The cross-axis drive of a cutting gantry stands on this part, which reaches back over the beam from the carriage plate. Datum: y = 0 at the plate's front face, x = 0 at its middle, z = 0 at the drive's seat.

- Plate: back face at y = 12, with M6 clearance holes at x = ±20 and ±55, z = -7.5.
- Beam top at z = -48, with a rack 20 high on it.
- Drive: M6 shoulder screws at (-48, 89.5) and (48, 104.5); M5 screws at (30, 18.5) and (42, 18.5). A 38 mm bearing housing at (0, 74.5) passes down and swings 2 back and 3.4 forward. Belt screws at x = ±36, y = 148 and 184 are turned from below.
- Rear wall: y = 298 to 310, M5 threads at x = ±45.
- Side panels at x = ±68, M4 at y = 45 and 285, z = -7.5.
- Four 3 mm wires rise near (-37, 24).

The pinion pushes sideways with 360 N at y = 89.5. 200 a year.

The pinion's push is 77.5 mm behind the joint, so it twists the shelf with 28 N m. Shared over four M6 screws, that adds about 220 N to each outer one. A 15 mm plate of 6061 holds those threads in its edge with 4.5 mm of metal on either side, takes the shoulder screws from above, and clears the rack by 13 mm.

It fills the space between the side panels and runs to the back of the rear wall: 136 x 298. One 48 mm window lets the bearing housing through. It is set 2 mm forward of the pinion's axis, because the housing swings farther that way. Four 9 mm holes lie under the belt's screws, so the belt can be set without lifting the drive off. A 10.5 mm hole passes the wires.

Outline and window are milled from tooling plate, then the drive's holes in one clamping, as their places fix how the pinion meets the rack. The edges are tapped in a jig.

The part in FreeCAD (millimetres):

```python
"""Motor shelf. Here z = 0 is its underside, so the drive's seat lies at z = 15; x and y are the brief's."""

import FreeCAD as App
import Part
from FreeCAD import Vector

NY = Vector(0, -1, 0)
PZ = Vector(0, 0, 1)
BOTH = (-1, 1)
PITCH = {3: 0.5, 4: 0.7, 5: 0.8, 6: 1.0, 8: 1.25, 12: 1.75, 16: 2.0}
TAP_DRILL = {3: 2.5, 4: 3.3, 5: 4.2, 6: 5.0, 8: 6.8, 12: 10.2, 16: 14.0}
CLEARANCE = {3: 3.4, 4: 4.5, 5: 5.5, 6: 6.6, 8: 9.0, 12: 13.5}
PROFILE_W = 80
SLOTS_NARROW = (-20, 20)
FRAME_L = 3660
X_RAIL = dict(w=15, h=15, waist=11, m=4, head=7.5, sink=5.3, length=1840, pitch=50, count=37, top=28, gap=4.3, wide=34, long=61.4, steel=39.4, along=26, across=26, deep=5)  # drilled to order; stock rail has a pitch of 60
MODULE = 1.5
PINION_TEETH = 20
PINION_R = MODULE * PINION_TEETH / 2
RACK_W = 20
RACK_BACK = 8
RACK_LINE = RACK_W - RACK_BACK - MODULE  # from the screws to the pitch line
GANTRY_Y = FRAME_L / 2
BEAM_FRONT = -95
BEAM_SLOTS_Y = [BEAM_FRONT + PROFILE_W / 2 + s for s in SLOTS_NARROW]
UPRIGHT_T = 15
DRIVE_BASE = UPRIGHT_T
PIVOT = (-48, PINION_R)
GUIDE = (48, 30)
DRIVE_WINDOW = 48
DRIVE_WINDOW_OFF = -2
MOTOR_AT = 91.43  # from the pinion's axis to the motor's, as the drive's belt sets it
MOUNT_SCREWS = (36, 18)
KEY_ACCESS = 9
LUG_Y = -56
LUG_SCREWS = (30, 42)
CARRIAGE_HALF = 68
CARRIAGE_T = 12
CARRIAGE_Y = GANTRY_Y + BEAM_FRONT - X_RAIL["top"] - CARRIAGE_T
HOOD_BACK = 310
SHELF_SCREWS = (-55, -20, 20, 55)
REAR_T = 12
REAR_SCREWS = (-45, 45)
X_PINION_Y = GANTRY_Y + BEAM_SLOTS_Y[1] - RACK_LINE - PINION_R - CARRIAGE_Y
HOOD_SCREWS_Y = (45, 285)
SHELF_WIRE_HOLE = (-37, 24)
WIRE_HOLE_D = 10.5


def drilled(shape, d, normal, points, depth):
    """Holes that start at the points of a face with that normal."""
    return shape.cut([Part.makeCylinder(d / 2, depth, Vector(*p), normal * -1) for p in points])


def tapped(shape, m, normal, points, depth, through=False):
    shape = drilled(shape, m, normal, points, depth)
    if not through:
        shape = drilled(shape, TAP_DRILL[m], normal, points, depth + 2.5 * PITCH[m])
    return shape


def grid(xs, ys, zs):
    return [(x, y, z) for x in xs for y in ys for z in zs]


MOUNT_HOLES = [(s * MOUNT_SCREWS[0], t * MOUNT_SCREWS[1]) for s in BOTH for t in BOTH]


def make_motor_shelf():
    t = DRIVE_BASE
    on_drive = lambda points: [(x, X_PINION_Y + y, t) for x, y in points]
    shelf = Part.makeBox(2 * CARRIAGE_HALF, HOOD_BACK - CARRIAGE_T, t, Vector(-CARRIAGE_HALF, CARRIAGE_T, 0))
    shelf = drilled(shelf, DRIVE_WINDOW, PZ, on_drive([(0, DRIVE_WINDOW_OFF)]), t)
    shelf = drilled(shelf, KEY_ACCESS, PZ, on_drive([(x, MOTOR_AT + y) for x, y in MOUNT_HOLES]), t)  # to the screws that set the belt
    shelf = tapped(shelf, 6, PZ, on_drive([PIVOT, GUIDE]), t, through=True)
    shelf = tapped(shelf, 5, PZ, on_drive([(x, LUG_Y) for x in LUG_SCREWS]), t, through=True)
    shelf = drilled(shelf, WIRE_HOLE_D, PZ, [(*SHELF_WIRE_HOLE, t)], t)
    shelf = drilled(shelf, CLEARANCE[5], PZ, grid(REAR_SCREWS, [HOOD_BACK - REAR_T / 2], [t]), t)
    shelf = tapped(shelf, 6, NY, grid(SHELF_SCREWS, [CARRIAGE_T], [t / 2]), 16)
    for s in BOTH:
        shelf = tapped(shelf, 4, Vector(s, 0, 0), grid([s * CARRIAGE_HALF], HOOD_SCREWS_Y, [t / 2]), 10)
    return shelf


result = make_motor_shelf()
Part.show(result)
```
